One connector body has to serve many cables. This part fills the space between its leg and a cable that measures 40 to 43 mm over its insulation.

Measure from the leg's mouth. The leg's bore is 60 mm and 137 mm deep, where it steps in to 50 mm. Its mouth is opened to 63 mm and narrows to the bore over the first 3 mm. A live screen lies round the bore from 116 mm inwards.

A conductive stress cone is already made and becomes one with your part. It fills the first 12 mm of the leg. From there to its rim at 48.5 mm it is 56 mm across outside. Its inner face leaves the cable at 30 mm in a curve of 30 mm radius, and from 45 mm flares at 30° to that rim.

The fitter pushes the part onto the cable, then both into the leg, with grease. Both joints must hold 26 kV, and 200 kV in an impulse, without air, and keep water out. The conductor reaches 90 °C. 20,000 a year.

Air in either joint would break down, so the part has to be soft and stay squeezed on both faces. That means insulating EPDM, moulded directly over the stress cone so that no gap is left along the flare.

Outside it is 62 mm across, 1 mm a side more than the leg. The bore is 36 mm, so the smallest cable stretches it by 4 mm and the largest by 7. One polished mandrel forms the whole bore without a seam.

The full 137 mm of the leg is used: the nose stops on the step when the tail is flush with the mouth, so the fitter can see that it is home. From the cone's rim to the live screen that leaves about 68 mm of squeezed joint.

Over the cone the wall is 3 mm. The last 5 mm of the nose taper from 62 to 57 mm, with a rounded shoulder. The cable swells that tip to about 60 mm at the smallest and 62 mm at the largest, so it still enters the leg's 63 mm mouth without catching.

The model, in build123d:

```python
"""Cable adapter."""

from math import radians, tan
from build123d import *

BARREL_END = -101
MOUTH_Y = -245
BORE_R = 30
SEAT_Y = BARREL_END - 7
ADAPTER_R, ADAPTER_L, ADAPTER_NOSE, CABLE_R = BORE_R + 1, SEAT_Y - MOUTH_Y, 5, 18
TAIL_L, TAIL_EDGE, FUNNEL_R, FUNNEL_L = 12, 1, 28, 7  # the funnel leads the cable in and takes the mastic
TAIL_BORE_R, OVERLAP = CABLE_R + 1, 20  # the step stops on the cut edge of the cable's screen
BRIDGE = 10  # the stress cone lies on the cable's insulation for this length past the cut
FLARE_R, FLARE_ANGLE, FLARE_BEND, FLARE_RIM = 28, 30, 30, 2.5


def profile(*corners, on=Plane.XY):
    """A sketch through its corners; a third number is the radius of that corner."""
    with BuildSketch() as sketch:
        Polygon(*[corner[:2] for corner in corners], align=None)
        for a, b, *radius in corners:
            if radius:
                fillet(sketch.vertices().sort_by_distance((a, b, 0))[0], radius[0])
    return on * sketch.sketch


def adapter_form():
    """The adapter as a whole: a sleeve that fills the leg from its mouth to its seat."""
    with BuildPart() as part:
        revolve(profile(
            (FUNNEL_R, 0, 1), (ADAPTER_R, 0, TAIL_EDGE), (ADAPTER_R, ADAPTER_L - ADAPTER_NOSE, 4), (BORE_R - 1.5, ADAPTER_L),
            (CABLE_R, ADAPTER_L), (CABLE_R, OVERLAP), (TAIL_BORE_R, OVERLAP), (TAIL_BORE_R, FUNNEL_L, 4), on=Plane.XZ))
    return part.part


knee = OVERLAP + BRIDGE + FLARE_BEND * tan(radians(FLARE_ANGLE / 2))
peak = knee + (FLARE_R - CABLE_R) / tan(radians(FLARE_ANGLE))
with BuildPart() as part:
    add(adapter_form())
    revolve(profile(
        (0, 0), (ADAPTER_R + 1, 0), (ADAPTER_R + 1, TAIL_L), (FLARE_R, TAIL_L, 1), (FLARE_R, peak, FLARE_RIM),
        (CABLE_R, knee, FLARE_BEND), (CABLE_R, OVERLAP), (0, OVERLAP), on=Plane.XZ), mode=Mode.SUBTRACT)

result = part.part
```
